This part closes the top of an oil sprayer's tubular head. Datum: head axis, x rearward, z up from the head's lower edge; mm.

1. Head: outside radius 36.5, bore radius 34.7 at z 48 and 34.8 at the rim, z 56. Finish flush. Inside ribs end at z 48.
2. Two cheeks, |y| 9.3 to 11 (11.3 at z 29), x −17 to −0.5, end at z 54. Each has a hook at x −7: 4 wide, out to |y| 12.1, flat below at z 38, ramped up to z 40.4.
3. Keep in two push-fit cross pins, 22 long, at x −7: ø3 at z 31, ø1.5 at z 51.
4. Clear a flap 18.2 wide, from the front to x 3. It turns on the ø1.5 pin, and its rear edge dips as it opens, reaching back to x 3.8 at z 54.
5. Fill the rear slot, 14.5 wide growing to 14.7 at the rim, down to a lever at z 43.8 that pushes up with 8 N.
6. Guide a slider: neck 2.4 wide, rear end at x 26, travel 4.5 forward, clasping 2 mm of thickness. Its sprung nose, radius 1.3, clicks at x 10.1 and 5.6.
7. 200,000 a year.

The cover has to hold itself down and keep two pins in, so I let the same features do both. Two tabs, 8 mm wide and 1.8 mm thick, run down outside the cheeks to z 29.5 and stand in front of both pins' ends. Windows in them snap over the hooks. Each tab spreads 0.7 mm some 16 mm from its root, a strain of 3 × 1.8 × 0.7 / (2 × 16²) = 0.7%, easy for PP.

The top is 2 mm thick, with a skirt that has 0.2 mm of play in the bore. It lies on the cheeks, just clear of the ribs. A tongue at the rear fills the slot with 0.12 mm a side and is the lever's upper stop.

The slider's slot is 2.8 mm wide and runs back from the flap's opening; its end at x 26 is the rear stop. Two notches under it, 0.55 mm deep, give the clicks. It is injection moulded, with side cores for the windows only.

CAD program (FreeCAD, mm):

```python
"""Cover."""

from math import radians, sqrt, tan

import FreeCAD as App
import Part
from FreeCAD import Vector

WALL = 2
DRAFT = 0.6
PLAY = 0.2
SEAM = 0.12
SLOPE = tan(radians(DRAFT))
HEAD_R = 36.5
HEAD_H = 56
FLAP_HALF = 9.1
BORE_R = 34.2
CEILING = HEAD_H - WALL
SKIRT_Z = 48
CLIP_Z = 38
CLIP_W = 4
CLIP_H = 4
HANDLE_TOP = 29.8
HANDLE_HALF = 9.1
LEVER_TOP = 43.8
PIVOT_X = -7
LEVER_Z = 31
LEVER_PIN = 3
PIN_L = 22
FLAP_TAIL = 10
LOCK_TRAVEL = 4.5
SLIDER_L = 18.5
NECK_HALF = 1.2
DETENT_X = 2.6
SLIDER_X = PIVOT_X + FLAP_TAIL + LOCK_TRAVEL

X_AXIS, Y_AXIS, Z_AXIS = Vector(1, 0, 0), Vector(0, 1, 0), Vector(0, 0, 1)


def bore(z):
    """The shell's inside radius at a height."""
    return BORE_R + z * SLOPE


def outline(points):
    """A closed wire through the points."""
    return Part.makePolygon(points + points[:1])


def turned(*profile, arc=360):
    """A body of revolution about z through (r, z); a sector is centred on +x."""
    face = Part.Face(outline([Vector(r, 0, z) for r, z in profile]))
    return face.revolve(Vector(), Z_AXIS, arc).rotated(Vector(), Z_AXIS, -arc / 2)


def wedge(half, z, slope=SLOPE, reach=120):
    """A slab about y = 0 that is 2 x half wide at height z and widens upward."""
    low, high = half - reach * slope, half + reach * slope
    section = [(-low, z - reach), (low, z - reach), (high, z + reach), (-high, z + reach)]
    face = Part.Face(outline([Vector(-reach, y, h) for y, h in section]))
    return face.extrude(Vector(2 * reach, 0, 0))


def channel_width(inset):
    """A slab as wide as the head's handle, which the rear slot runs down into, less an inset a side; drafted upward and rearward."""
    return (
        wedge(HANDLE_HALF - inset, 0, SLOPE * sqrt(2))
        .rotated(Vector(), Y_AXIS, 45)
        .translated(Vector(HEAD_R, 0, HANDLE_TOP))
    )


def flap_opening():
    """The cover's opening, which leaves the flap's tail room to dip."""
    x, y, height = 50 / 2, FLAP_HALF + 0.4, HEAD_H - SKIRT_Z
    inset = height * SLOPE
    # makeWedge narrows along y, so it is stood up afterwards
    return (
        Part.makeWedge(-x, 0, -y, inset - y, inset - x, x, height, y, y - inset, x - inset)
        .rotated(Vector(), X_AXIS, 90)
        .translated(Vector(PIVOT_X + FLAP_TAIL + 1.1 - x, 0, SKIRT_Z))
    )


# top of the head, with the flap's opening and the slider's slot
# it lies in the shell's mouth, on the cheeks and just clear of the ribs
foot, low = bore(SKIRT_Z) - PLAY, SKIRT_Z + 0.1
cover = turned(
    (0, CEILING), (foot - 1.6, CEILING), (foot - 1.4, low), (foot, low), (bore(HEAD_H) - PLAY, HEAD_H), (0, HEAD_H)
)
ceiling_rim = [e for e in cover.Edges if e.CenterOfMass.distanceToPoint(Vector(0, 0, CEILING)) < 0.1]
cover = cover.makeFillet(0.6, ceiling_rim)

# the tongue closes the lever's slot and is its upper stop
tongue = turned(
    (foot - 0.1, LEVER_TOP), (HEAD_R - 0.22, LEVER_TOP), (HEAD_R, HEAD_H), (foot - 0.3, HEAD_H), arc=40
).common(channel_width(WALL + SEAM))

# two tabs shut both pins in, and their windows snap over the cheeks' clips
tab_l = CEILING - (LEVER_Z - LEVER_PIN / 2)
tab_y = (PIN_L + 2.3) / 2
sections = []
for depth in (0, tab_l):
    x, y = 8 / 2 - depth * SLOPE, 1.8 / 2 - depth * SLOPE
    corners = [(-x, -y), (x, -y), (x, y), (-x, y)]
    sections.append(outline([Vector(PIVOT_X + dx, tab_y + dy, CEILING - depth) for dx, dy in corners]))
tab = Part.makeLoft(sections, True)
windows = Part.makeBox(
    CLIP_W + 2 * PLAY, 2 * PIN_L, CLIP_H + PLAY, Vector(PIVOT_X - CLIP_W / 2 - PLAY, -PIN_L, CLIP_Z)
)
cover = cover.multiFuse([tongue, tab, tab.mirror(Vector(), Y_AXIS)])
cover = cover.cut(windows).cut(flap_opening())

slot = Part.makeBox(
    30, 2 * (NECK_HALF + PLAY), WALL, Vector(SLIDER_X + SLIDER_L - 30, -NECK_HALF - PLAY, CEILING)
)
cover = cover.cut(slot)

# a notch for each of the slider's settings
base, top = 2.05 / 2, 2.05 / 2 - 0.55 / tan(radians(35))
for x in (SLIDER_X + DETENT_X - LOCK_TRAVEL, SLIDER_X + DETENT_X):
    section = [(-base, 0), (base, 0), (top, 0.55), (-top, 0.55)]
    face = Part.Face(outline([Vector(x + dx, -4.5, CEILING + dz) for dx, dz in section]))
    cover = cover.cut(face.extrude(Vector(0, 2 * 4.5, 0)))

result = cover.removeSplitter()
Part.show(result)
```
